- Link between the shoulder and elbow drives of a welding robot. The shoulder lifts it, so weight counts.
- Datum: shoulder axis (y); z along the arm, x forward.
- Shoulder output: face at y = −75, spigot 132 diameter, 3 high. M14 threads at x, z = (±45, 0), (±42, ±29); 8 mm pin hole at (0, −46).
- Elbow output: axis at z = 580, face at y = −57, spigot 100 diameter, 3 high. From that axis: M10 at (±32, 0), (±30, ±21); 6 mm pin hole at (0, 34).
- Both drives hold grease. An O-ring on each output face keeps it in: 122 × 2 mm at the shoulder, 90 × 2 at the elbow.
- End-stop buffers strike the arm at y = −50, radius 114, 68° from x toward z; at the elbow at y = −38, radius 91, 246°.
- At each joint's zero a 6 mm gauge pin slips through the arm into a reamed hole in the neighbour: at the shoulder at radius 106, 120°; at the elbow at radius 86, 286°.
- A 34 mm cable conduit runs shielded along the arm, a 20 mm hose outside.
- Peak torque: 1,029 N m at the shoulder, 412 at the elbow.
- 400 a year; no money for metal moulds.

A closed box is light and stiff, and it can hide the conduit. I cast it in A356 in sand round a core and heat-treat it to T6.

The wall is 8 mm, but about 5 mm is left in a narrow strip beside each seat, where the facing cut runs over the hollow. Halfway along, the box is 62 mm deep, which leaves 46 mm inside for the 34 mm conduit. At the waist, about 120 × 65 mm, the shoulder's peak torque gives 1,029,000 / 79,000 = 13 MPa.

Open pockets at both ends let the conduit in and a wrench reach the screws. The metal under the screws is 20 mm thick at the shoulder and 16 mm at the elbow. Spot faces take hardened washers, because a bare M14 head would dent the aluminium.

Bores for the spigots centre both drives, and a blind pin hole beside each clocks it. Both seats are cut in one set-up, which keeps the axes parallel. Cast lugs meet the buffers, with thicker wall beneath. Three milled pads outside carry the hose clips.

CAD program (CadQuery, mm):

```python
"""Lower arm."""

import math
import cadquery as cq

DRAFT = math.tan(math.radians(1))
STOCK = 3  # on cast faces that are machined
LEAD = 0.5  # lead-in chamfer of bores and spigots
PITCH = {4: 0.7, 5: 0.8}
CLEARANCE = {10: 11, 14: 15.5}
FACE_GROOVE = {2: (2.7, 1.5)}  # width and depth by the O-ring's cord: a quarter squeezed, three quarters full
DRILL_POINT, REAMING = 140, 0.2  # a drill's angle, and what it leaves on the diameter for the reamer


def polar(radius, angle, centre=(0, 0)):
    return (centre[0] + radius * math.cos(math.radians(angle)), centre[1] + radius * math.sin(math.radians(angle)))


def oblong(u0, u1, v0, v1, r):
    """A rounded rectangle, as the circles (u, v, r) that its outline runs round."""
    return [(u0 + r, v0 + r, r), (u1 - r, v0 + r, r), (u1 - r, v1 - r, r), (u0 + r, v1 - r, r)]


def contour(y, circles, inset=0.0):
    """The lines and arcs that run anticlockwise round the circles (x, z, r), drawn in by inset; r is negative in a hollow."""
    normals = [
        math.atan2(v1 - v0, u1 - u0) - math.acos((r0 - r1) / math.hypot(u1 - u0, v1 - v0))
        for (u0, v0, r0), (u1, v1, r1) in zip(circles, circles[1:] + circles[:1])
    ]
    outline = cq.Workplane("XZ", origin=(0, y, 0))
    for k, (u, v, r) in enumerate(circles):
        a, b, sense = normals[k - 1], normals[k], math.copysign(1, r)
        sweep = sense * ((b - a) * sense % (2 * math.pi))
        start, middle, end = [(u + (r - inset) * math.cos(t), v + (r - inset) * math.sin(t)) for t in (a, a + sweep / 2, b)]
        outline = outline.lineTo(*start) if k else outline.moveTo(*start)
        outline = outline.threePointArc(middle, end)
    return outline.close()


def slab(outline, a, b, inset=0.0):
    """An outline extruded along y from a to b."""
    return contour(a, outline, inset).extrude(a - b)


def drafted(outline, a, b, parting=0.0, inset=0.0):
    """A slab whose walls lean in from the parting."""
    widest = min(max(parting, a), b)
    wires = [contour(y, outline, inset + abs(y - widest) * DRAFT).val() for y in sorted({a, widest, b})]
    return cq.Workplane(obj=cq.Solid.makeLoft(wires, True))


def block(x0, x1, y0, y1, z0, z1):
    return cq.Workplane("XY").box(x1 - x0, y1 - y0, z1 - z0, centered=False).translate((x0, y0, z0))


def rods(points, profile, way=1):
    """The same turned shape at several points, from a profile of (radius, height); its heights count along y, or against it if way is -1."""
    rod = cq.Workplane("XY").polyline([(r, way * h) for r, h in profile]).close().revolve(360, (0, 0), (0, 1)).val()
    return cq.Workplane("XY").pushPoints(points).eachpoint(lambda place: rod.moved(place))


def step(d, a, b, bore=0):
    """The profile of a round or a ring from a to b."""
    return [(bore / 2, a), (d / 2, a), (d / 2, b), (bore / 2, b)]


def reamed(at, d, depth):
    """A hole for a dowel or gauge pin; the drill goes 1 deeper than the reamer."""
    core, foot = (d - REAMING) / 2, -depth - 1
    tip = foot - core / math.tan(math.radians(DRILL_POINT / 2))
    return rods([at], [(0, tip), (core, foot), (core, -depth), (d / 2, -depth), (d / 2, 0.5), (0, 0.5)])


def tapped(points, d, length, grip):
    """The blind tapped holes for screws that clamp grip."""
    thread = math.ceil(length - grip + 1.6 * PITCH[d])
    drilled = thread + math.ceil(2 * PITCH[d])
    core = round(d - PITCH[d] + 0.01, 1) / 2
    tip = -drilled - core / math.tan(math.radians(DRILL_POINT / 2))
    return rods(points, [(0, tip), (core, -drilled), (core, -thread), (d / 2, -thread), (d / 2, 0.01), (0, 0.01)], -1)


class Stops:
    """The end stop of a joint about y: a lug on the lower arm that runs between two buffers. Angles count from x toward z."""

    def __init__(self, radius, angle, thick, buffer, y):
        self.radius, self.angle, self.thick, self.buffer, self.y = radius, angle, thick, buffer, y
        self.inner = radius - buffer / 2 - 1

    def outline(self, centre, inner=None, more=0):
        a, b, half = inner or self.inner, 2 * self.radius - self.inner + more, self.thick / 2 + more
        return [(*polar(v, self.angle + 90, polar(u, self.angle, centre)), r) for u, v, r in oblong(a, b, -half, half, 3)]

    def lug(self, centre, root):
        """A drafted lug that has its thickness at the buffer's height."""
        return drafted(self.outline(centre), root, self.y + self.buffer / 2, root, 0.1 - abs(self.y - root) * DRAFT)


ARM_LENGTH = 580

J2_OUTPUT, J2_HEIGHT = 132, 50  # cycloidal, size 40E
J3_OUTPUT, J3_HEIGHT = 100, 32  # cycloidal, size 20E
OUTPUT_RINGS = [(122, 2), (90, 2)]  # on the output faces of J2 and J3
J2_LUG, J3_LUG = 68, 246
J2_STOPS = Stops(114, J2_LUG, 22, 25, -50)
J3_STOPS = Stops(91, J3_LUG, 18, 20, -38)
ZERO_PINS = {"J2": (6, polar(106, 120)), "J3": (6, polar(86, 286))}
J2_SEAT = -25
J3_SEAT = -25
J2_FACE, J3_FACE, ARM_SPIGOT = J2_SEAT - J2_HEIGHT, J3_SEAT - J3_HEIGHT, 3
ARM_OUTLINE = [(0, 0, 89), (323, 205, -278), (401, 390, -360), (0, ARM_LENGTH, 67), (1413, 250, 1500)]
ARM_BOW = [(-119, -100), (-165, 285), (-110, 660)]  # the outer face: y, z
ARM_BELLY = [(J2_FACE + 2 * STOCK, 85), (-93, 190), (-103, 290), (-88, 400), (J3_FACE + 2 * STOCK, 512)]  # the inner face
ARM_EDGE, ARM_WALL = 11, 8
SHOULDER_POCKET, SHOULDER_FLOOR = [(0, 0, 74), (20, 102, 16), (-43, 95, 14)], -92
ELBOW_POCKET, ELBOW_FLOOR = [(0, ARM_LENGTH, 55), (-24, 470, 10), (12, 468, 10)], -71
J2_BOLTS, J3_BOLTS = [(45, 0), (42, 29), (42, -29)], [(32, 0), (30, 21), (30, -21)]  # one of two groups
J2_GRIP, J3_GRIP = 20, 16
J2_OUTPUT_HOLES = [(s * u, J2_FACE - J2_GRIP, v) for s in (1, -1) for u, v in J2_BOLTS]
J3_OUTPUT_HOLES = [(s * u, J3_FACE - J3_GRIP, ARM_LENGTH + v) for s in (1, -1) for u, v in J3_BOLTS]
SPOT_FACE = {14: 30, 10: 22}
ARM_AXES = [(0, J2_FACE, 0), (0, J3_FACE, ARM_LENGTH)]  # where the joints' axes meet the output faces
DOWEL_L = {8: 24, 6: 20}
ARM_DOWELS = [((0, J2_FACE, -46), 8), ((0, J3_FACE, ARM_LENGTH + 34), 6)]
ARM_ZEROS = [
    ((ZERO_PINS[joint][1][0], face + 2 * STOCK, z + ZERO_PINS[joint][1][1]), ZERO_PINS[joint][0])
    for joint, face, z in (("J2", J2_FACE, 0), ("J3", J3_FACE, ARM_LENGTH))
]
VENT_RELIEF, VENT_WALL = 5, 8  # a plugged hole on each axis holds the casting on the mill, and lets the air out when the joint is greased
ARM_PLUGS = [(x, y - VENT_RELIEF - VENT_WALL, z) for x, y, z in ARM_AXES]
HOLDERS = [(12, -108, 88), (-8, -94, 478)]
CLIP_T = 1.5
CLIP_HOLES = 36
CLIPS = [(-42, -164, 175), (-41, -167, 298), (-35, -160, 434)]
CLIP_PADS_CAST, CLIP_PAD_ROOT = -169, 9  # the three pads are cast to one level, and the arm lies on them for its first cut
CLIP_SCREWS = [(x + s * CLIP_HOLES / 2, y, z) for x, y, z in CLIPS for s in (-1, 1)]


def bow(inset):
    """The lower arm seen from the front."""
    outer, belly = [(y + inset, z) for y, z in ARM_BOW], [(y - inset, z) for y, z in ARM_BELLY]
    return (
        cq.Workplane("YZ", origin=(-120, 0, 0))
        .moveTo(*outer[0])
        .lineTo(belly[0][0], outer[0][1])
        .lineTo(*belly[0])
        .spline(belly[1:], tangents=[(0, 1), (0, 1)], includeCurrent=True)
        .lineTo(belly[-1][0], outer[2][1])
        .lineTo(*outer[2])
        .threePointArc(outer[1], outer[0])
        .close()
        .extrude(240)
    )


def arm_skin():
    skin = drafted(ARM_OUTLINE, -175, -45, parting=ARM_BELLY[0][0]).intersect(bow(0))
    skin = skin.faces("<Y").edges().fillet(ARM_EDGE)
    for x, y, z in CLIPS:
        skin = skin.union(drafted(oblong(x - 26, x + 26, z - 8, z + 8, 6), CLIP_PADS_CAST, y + CLIP_PAD_ROOT))
    skin = skin.cut(rods(ARM_AXES, [(0, -VENT_RELIEF), (16, -VENT_RELIEF), (18, 8), (0, 8)]))  # relief round each vent
    for stops, z, root in ((J2_STOPS, 0, -80), (J3_STOPS, ARM_LENGTH, -62)):
        skin = skin.union(stops.lug((0, z), root))
    return skin


def arm_room():
    room = slab(ARM_OUTLINE, -175, -45, inset=ARM_WALL + 2).intersect(bow(ARM_WALL))
    room = room.intersect(block(-120, 120, -175, -45, 80, 505))
    for x, y, z in CLIPS:
        room = room.cut(slab(oblong(x - 50, x + 26, z - 8, z + 8, 6), -175, y + 15))
    room = room.union(slab(SHOULDER_POCKET, -175, SHOULDER_FLOOR))
    room = room.union(slab(ELBOW_POCKET, -175, ELBOW_FLOOR))
    for seats, floor, r in ((J2_OUTPUT_HOLES, SHOULDER_FLOOR, 17), (J3_OUTPUT_HOLES, ELBOW_FLOOR, 13)):  # a pad under each group of screws
        for a, b, c in (seats[:3], seats[3:]):
            pad = [(x, z, r) for x, _, z in ((c, a, b) if a[0] > 0 else (b, a, c))]
            room = room.cut(slab(pad, a[1] - 2, floor + 1))
    room = room.union(rods(ARM_PLUGS, step(32, -6, 0), -1 * -1))
    room = room.cut(rods(HOLDERS, step(22, 0, 45)))  # bosses of the conduit's holders, and of the zero pins
    room = room.cut(rods([at for at, _ in ARM_ZEROS], step(16, 0, 22), -1))
    for stops, z, floor in ((J2_STOPS, 0, SHOULDER_FLOOR), (J3_STOPS, ARM_LENGTH, ELBOW_FLOOR)):  # the wall is thicker under each stop's lug
        room = room.cut(slab(stops.outline((0, z), stops.inner - 20, 6), floor, -45))
    return room


arm = arm_skin().cut(arm_room())

for at, stops, output, (ring, cord) in zip(ARM_AXES, (J2_STOPS, J3_STOPS), (J2_OUTPUT, J3_OUTPUT), OUTPUT_RINGS):
    wide, deep = FACE_GROOVE[cord]
    r, mouth = output / 2, ARM_SPIGOT
    arm = arm.cut(rods([at], step(2 * stops.inner - 3, mouth, mouth + 6)))
    arm = arm.cut(rods([at], [(0, 0), (r, 0), (r, mouth - LEAD), (r + LEAD, mouth), (r + LEAD, mouth + 0.01), (0, mouth + 0.01)]))
    arm = arm.cut(rods([at], step(ring + 2 * wide, -deep, 0, bore=ring)))

arm = arm.cut(rods(ARM_PLUGS, step(8, -VENT_WALL, 0.01), -1))

for at, d in ARM_DOWELS:
    arm = arm.cut(reamed(at, d, DOWEL_L[d] / 2))
    arm = arm.cut(rods([at], step(d, -DOWEL_L[d] / 2 - 1, 0)))  # in the jig, the reamer goes as deep as the drill
for at, d in ARM_ZEROS:
    arm = arm.cut(reamed(at, d, 26))

for seats, d, grip in ((J2_OUTPUT_HOLES, 14, J2_GRIP), (J3_OUTPUT_HOLES, 10, J3_GRIP)):
    arm = arm.cut(rods(seats, step(CLEARANCE[d], -grip - 0.01, 0.01), -1))
    arm = arm.cut(rods(seats, step(SPOT_FACE[d], 0, 4), -1))

for x, y, z in CLIPS:
    arm = arm.cut(block(x - 30, x + 30, CLIP_PADS_CAST - 1, y, z - 10, z + 10))
arm = arm.cut(tapped(CLIP_SCREWS, 4, 8, CLIP_T))
arm = arm.cut(tapped(HOLDERS, 5, 12, 3))

result = arm
```
